On top of a quadcopter's video board we want to carry the radio receiver, without smothering the board, which gives off 4 W.

Origin: centre of the board's upper face. The board is 28 x 27 mm. M2 screws come up through it on a 20 mm square and end 6 to 7 mm above it. Round each one a 5.6 mm ring is bare; elsewhere parts stand up to 0.5 mm. Only in a cross along the board's centre lines do they reach 1.3 mm; its arm along the 28 mm way is 9 mm wide, the one along the 27 mm way 12 mm. Lock nuts, 4 mm across flats and 2.2 mm high, go on these screws and clamp this part and the board. They are run down with a small socket, up to 6.6 mm outside.

The receiver is 11 x 16 mm, on foam tape, and weighs about 1 g. The canopy closes from above. Its side walls stand 14.7 mm from the centre, and their lower edges come down to 4.5 mm. We build 1,000 a year.

Cooling decides the shape: four corner blocks and a bridge, not a lid. It is laser sintered in PA12, which needs no tool for the undercuts below the bridge.

Bosses 4.6 mm across and 1.2 mm high are all that touches the board, and they fit inside its bare rings. The bridge for the receiver is 10 mm wide and 1.2 mm thick, with its top at 5 mm. Its underside is 3.8 mm above the board, so 2.5 mm of air remains over the tallest parts.

The nuts sit on seats at 2.8 mm and end flush with the top. Slots 6.8 mm wide leave room for the socket. Screw holes are 2.4 mm, since printed holes come out less exact than drilled ones.

The outline is 28.4 mm square, about 0.5 mm inside the canopy's walls on each side. A 0.4 mm chamfer on the top edges leads the walls down past it.

CAD program (CadQuery, mm):

```python
"""Receiver cradle. Four corner blocks on bosses, joined by a narrow deck high above the video board."""

import cadquery as cq

VIDEO_PATTERN = 20
BOSS_D, BOSS_H = 4.6, 1.2  # all that touches the board
TRAY_CHANNEL = 13
TRAY_R = 1.5
CRADLE_W, CRADLE_H, CRADLE_SEAT, CRADLE_BORE = 28.4, 5, 2.8, 6.8
CRADLE_DECK, CRADLE_DECK_L = 1.2, 10
PRINTED_HOLE = 2.4


def square(pattern):
    return cq.Workplane("XY").rect(pattern, pattern, forConstruction=True).vertices()


cradle = (
    cq.Workplane("XY", origin=(0, 0, BOSS_H))
    .rect(CRADLE_W, CRADLE_W)
    .extrude(CRADLE_H - BOSS_H)
    .edges("|Z")
    .fillet(TRAY_R)
    .faces(">Z")
    .edges()
    .chamfer(0.4)  # leads the canopy's skirt in
)
cradle = cradle.cut(cq.Workplane("XY").rect(TRAY_CHANNEL, CRADLE_W).extrude(CRADLE_H))
cradle = cradle.cut(cq.Workplane("XY").rect(CRADLE_W, CRADLE_DECK_L).extrude(CRADLE_H))

deck = (
    cq.Workplane("XY", origin=(0, 0, CRADLE_H))
    .rect(CRADLE_W - 2, CRADLE_DECK_L)
    .extrude(-CRADLE_DECK)
)
cradle = cradle.union(deck)

slots = (  # room for the nuts and their socket
    cq.Workplane("XY", origin=(0, 0, CRADLE_SEAT))
    .rarray(1, VIDEO_PATTERN, 1, 2)
    .slot2D(VIDEO_PATTERN + CRADLE_BORE, CRADLE_BORE)
    .extrude(CRADLE_H)
)
cradle = cradle.cut(slots)

cradle = cradle.union(square(VIDEO_PATTERN).circle(BOSS_D / 2).extrude(BOSS_H))
cradle = cradle.cut(square(VIDEO_PATTERN).circle(PRINTED_HOLE / 2).extrude(CRADLE_H))

result = cradle
```
